Design the right-handed propeller of a small survey boat, running at 4,200 rpm in a duct whose bore is at least 80 mm, in fresh water with grit and weed; it should push with up to 60 N and take 0.8 N m. It fits over a motor rotor 37 mm across, and from the rotor's closed aft face, which has two M3 threads 20 mm apart, a fixed 42 mm housing begins 33 mm forward and a fixed 42 mm tail begins 6 mm aft. Field staff change it on the bank, and 200 are made a year.

The rotor fills the hub, so the hub is a cup: about 42 mm outside to run flush with the housing, with walls of about 1.9 mm or more and a 3 mm floor. The rotor centres it in a 37.1 mm seat at that floor. Two M3 screws at 10 mm radius drive it, with 0.8 N m / 20 mm = 40 N on each. The rim stops 1 mm short of the housing, which keeps out most weed. Fishing line is mostly under 0.5 mm thick and can still get in there, or at the 3 mm gap before the tail; staff then take the propeller off to clear it.

At 78 mm diameter the tips keep at least 1 mm from the duct. Three blades of 84 mm pitch taper from about 4 mm thick at the hub to 2.5 mm at the tip. Thrust bends a root with about 6 MPa.

I mould it in PBT with 30% glass, which is stiff and hardly swells in water. Seen from ahead the blades do not overlap, so two mould halves part along them without slides. The hub's draft turns round at each blade for that. Both sides of the raised land ahead of each blade lean by 3 degrees, so that each land widens forward. Straight sides would run parallel to the draw for up to 28 mm, and there the mould halves would rub and gall.

The part in CadQuery (millimetres):

```python
"""Right propeller. z points forward along the shaft; the rotor's closed aft face lies at z = -42."""

import math
import cadquery as cq

SIDES = (-1, 1)  # the two sides of the land ahead of a blade, and of the shaft for the screws
DUCT_L = 56
DRAFT = 1
POD_D = 42
POD_AFT = -9
ROTOR_D = 37
ROTOR_AFT = -42
FIT = 0.05
PROP_D, PROP_PITCH, PROP_BLADES, PROP_Z, PROP_END, PROP_SCREW_R = 78, 84, 3, -29, 3, 10
BLADE = [(15, 24, 4.5), (24, 31, 3.8), (32, 35, 3), (40, 33, 2.4)]  # radius, chord, thickness
BLADE_EDGE, BLADE_SECTOR, LAND_DRAFT = 0.8, 70, 3


def tan(degrees):
    return math.tan(math.radians(degrees))


def turned(shape, degrees):
    """The shape turned about z."""
    return shape.rotate((0, 0, 0), (0, 0, 1), degrees)


HUB_FRONT, HUB_AFT = POD_AFT - 1, ROTOR_AFT - PROP_END


def hub_cone(front_r, aft_r):
    """A solid cone about z, as long as the hub."""
    return (
        cq.Workplane("XZ")
        .polyline([(0, HUB_AFT), (aft_r, HUB_AFT), (front_r, HUB_FRONT), (0, HUB_FRONT)])
        .close()
        .revolve(360, (0, 0, 0), (0, 1, 0))
    )


def ahead_of_blade(front_r, aft_r):
    """The sector of a cone about the hub that lies ahead of one blade's middle surface."""
    rise = PROP_PITCH / math.tau
    sections = [
        cq.Workplane("YZ", origin=(radius, 0, 0))
        .polyline([(-radius, PROP_Z - rise), (radius, PROP_Z + rise), (radius, 0), (-radius, 0)])
        .close()
        .val()
        for radius, _, _ in BLADE
    ]
    sector = cq.Workplane(obj=cq.Solid.makeLoft(sections))
    half = math.radians(BLADE_SECTOR / 2)
    for side in SIDES:  # the sector widens forward, so that the mould halves part at its sides without rubbing
        inward = cq.Vector(math.sin(half), -side * math.cos(half), tan(LAND_DRAFT))
        sector = sector.intersect(
            cq.Workplane(cq.Plane((0, 0, HUB_AFT), normal=inward))
            .rect(4 * DUCT_L, 4 * DUCT_L)
            .extrude(2 * DUCT_L)
        )
    return sector.intersect(turned(hub_cone(front_r, aft_r), 180))


lean = (HUB_FRONT - HUB_AFT) * tan(DRAFT)
land = ahead_of_blade(POD_D / 2 + 0.1, POD_D / 2 + 0.1 + lean)  # here the hub's draft runs the other way

blade_sections = [
    cq.Workplane(cq.Plane((radius, 0, PROP_Z), (0, math.tau * radius, PROP_PITCH), (1, 0, 0)))
    .moveTo(-chord / 2, -BLADE_EDGE / 2)
    .threePointArc((0, -thickness / 2), (chord / 2, -BLADE_EDGE / 2))
    .lineTo(chord / 2, BLADE_EDGE / 2)
    .threePointArc((0, thickness / 2), (-chord / 2, BLADE_EDGE / 2))
    .close()
    .val()
    for radius, chord, thickness in BLADE
]
blade = cq.Workplane(obj=cq.Solid.makeLoft(blade_sections)).intersect(
    turned(cq.Workplane("XY").cylinder(2 * DUCT_L, PROP_D / 2), 180)
)

propeller = turned(hub_cone(POD_D / 2, POD_D / 2 - lean), 60)
for part in (land, blade):
    for i in range(PROP_BLADES):
        propeller = propeller.union(turned(part, i * 360 / PROP_BLADES))

cup = (  # the rotor centres it at the floor of the cup
    cq.Workplane("XY", origin=(0, 0, ROTOR_AFT))
    .circle(ROTOR_D / 2 + FIT)
    .extrude(HUB_FRONT - ROTOR_AFT, taper=-DRAFT)
)
propeller = (
    propeller.cut(cup)
    .faces("<Z")
    .workplane(origin=(0, 0, HUB_AFT))
    .pushPoints([(0, side * PROP_SCREW_R) for side in SIDES])
    .hole(3.4)
)

result = propeller
```
